Each scrub roller of a cleaning robot turns at its free end on a small fixed journal. There are two rollers a robot, so 4,000 journals a year.

The journal sits on the inner face of a 6 mm plate, over a 6.6 mm hole. The roller's end holds a sealed ball bearing, 12 x 28 x 8 mm, whose inner ring is 17 mm across. The bearing's outer face stands 6 mm from the plate. Behind the bearing the roller is hollow, 22 mm wide and 8 mm deep.

To change a roller, staff pull the plate off by hand. The journal must slide out of the bearing with it, and find its way back in. It carries about 15 N, and perhaps 100 N in a knock. It works in dirty water and detergent, and must not rust into the bearing.

Rust would defeat the pull-off, so this is stainless steel, and 303 because it turns freely at 4,000 a year. All is done from one bar: turn, tap, part off, then face the seat.

A 17 mm collar, 6 mm long, fills the distance from plate to bearing. It touches only the inner ring, so the seals run free. The journal is 11.98 mm, a sliding fit in the 12 mm bore, and 8 mm long like the bearing. Its end is bevelled to lead it in. A groove at its root lets the bearing sit square against the collar.

An M6 thread runs right through, so a single screw from outside the plate holds the stub. At the groove 100 N makes only about 3 MPa; the bearing's bore sets the diameter, not strength.

The model, in FreeCAD:

```python
"""Idler stub."""

import FreeCAD as App
import Part
from FreeCAD import Vector

UP = Vector(0, 0, 1)
STUB_PROFILE = ((0, 0), (8.5, 0), (8.5, 6), (5.8, 6), (5.8, 7.1), (5.99, 7.1), (5.99, 13.5), (5.5, 14), (0, 14))


def spindle(profile):
    """Turns an outline of (radius, z) corners about z."""
    points = [Vector(r, 0, z) for r, z in profile]
    outline = Part.makePolygon(points + points[:1])
    return Part.Face(outline).revolve(Vector(0, 0, 0), UP, 360)


part = spindle(STUB_PROFILE)
part = part.cut(Part.makeCylinder(6 / 2, STUB_PROFILE[-1][1], Vector(0, 0, 0), UP))

result = part
Part.show(result)
```
